- Sits on each end of a stator tooth, guides the coil's end turns and keeps them off the iron.
- Datum: motor axis and the iron's end face, z away from the iron, tooth along +y.
- Tooth: 5.5 mm wide between radii 21.6 and 33 mm, with a shoe that slopes out from there to 8.8 mm wide at radius 20.3 mm; teeth every 30°.
- Iron: a slot 3.45 × 1.85 mm on the tooth's middle line at radius 35.4 mm, free for locating.
- Liners: a 0.25 mm sheet on each flank, folded out over the shoe's slope and along the slot's floor at 33 mm, standing 2.5 mm past the iron.
- Coil: 39 turns of 0.9 mm wire, radii 21.9 to 32.4 mm, piled 2.4 mm high near the bore and 4.3 mm near the rim.
- Room: radii 20 to 37.5 mm up to 7 mm above the iron, then radii 27 to 37.5 mm up to 8.8 mm.
- Class H heat, winding tension, then epoxy poured round it.
- 240,000 a year.

Heat, stiffness under the wire and 240,000 pieces a year point to injection-moulded PPS-GF40. The part splits at the face that lies on the iron, so only the peg is on the other side.

The saddle is exactly as wide as the tooth and fits between the ends of the two liners. It is 3.5 mm high, 1 mm above them, with edges rounded to 1 mm. The sheets stand 0.25 mm proud of its flanks, so a taut wire makes about 37° of its turn over their ends (cos 37° = 1 / 1.25) and the other 53° on the rounded edges. The saddle backs the sheets there, and the iron lies 2.5 mm below.

Two cheeks hold the turns. The outer pile reaches 3.5 + 4.3 = 7.8 mm, so the outer cheek is 8 mm high, and 16.6 mm wide to stay inside the 30° pitch. The inner pile reaches 5.9 mm, so that cheek is 6.4 mm high and only 7.6 mm wide.

A peg of 3.2 × 1.6 mm, 2 mm long and chamfered, drops into the iron's slot and stops the piece from sliding while the coil is wound.

The part in CadQuery (millimetres):

```python
"""Tooth insulator."""

import cadquery as cq

TOOTH_W = 5.5
SLOT_FLOOR = 33
PEG_AT = 35.4
PEG_L = 3.2
PEG_W = 1.6
PEG_H = 2
LINER_OVERHANG = 2.5
SADDLE_H, SADDLE_EDGE = LINER_OVERHANG + 1, 1  # the turns bend round it beyond the liner's end
CHEEK_T, INNER_CHEEK, OUTER_CHEEK = 1.2, (7.6, 6.4), (16.6, 8)  # width and height
COIL_FROM = 21.9


def both_sides(right):
    """The corners of a right half, followed by their mirror images."""
    return [*right, *[(-x, y) for x, y in reversed(right)]]


def outline(corners):
    """The face within corners (x, y)."""
    return cq.Sketch().polygon([*corners, corners[0]])


def insulator_body():
    """The saddle stands between the ends of the two liners, and the cheeks outside them."""
    half, (inner_w, inner_h), (outer_w, outer_h) = TOOTH_W / 2, INNER_CHEEK, OUTER_CHEEK
    back = COIL_FROM - CHEEK_T - 0.5
    saddle = (
        cq.Workplane("XY", origin=(0, back + CHEEK_T / 2, 0))
        .box(TOOTH_W, SLOT_FLOOR - back, SADDLE_H, centered=(True, False, False))
        .edges("|Y and >Z")
        .fillet(SADDLE_EDGE)
    )
    inner_face = (
        outline(both_sides([(inner_w / 2, back), (inner_w / 2, back + 0.5), (half - 0.4, COIL_FROM)]))
        .vertices("not >Y")
        .fillet(0.2)
        .reset()
        .vertices(">Y")
        .fillet(0.5)
        .reset()
    )
    inner_cheek = cq.Workplane("XY").placeSketch(inner_face).extrude(inner_h, taper=0.7)
    outer_face = cq.Sketch().rect(outer_w, CHEEK_T).vertices().fillet(0.3).reset()
    outer_cheek = (
        cq.Workplane("XY", origin=(0, SLOT_FLOOR + CHEEK_T / 2, 0))
        .placeSketch(outer_face)
        .extrude(outer_h, taper=1)
    )
    foot_face = (
        outline(both_sides([(outer_w / 2 - 1, SLOT_FLOOR + CHEEK_T / 2), (PEG_L, PEG_AT + PEG_W)]))
        .vertices(">Y")
        .fillet(1)
        .reset()
    )
    foot = cq.Workplane("XY").placeSketch(foot_face).extrude(CHEEK_T, taper=1)
    return saddle.union(inner_cheek).union(outer_cheek).union(foot)


peg = cq.Workplane("XY", origin=(0, PEG_AT, 0)).slot2D(PEG_L, PEG_W).extrude(-PEG_H, taper=1)
insulator = insulator_body().union(peg).faces("<Z").edges().chamfer(0.3)

result = insulator
```
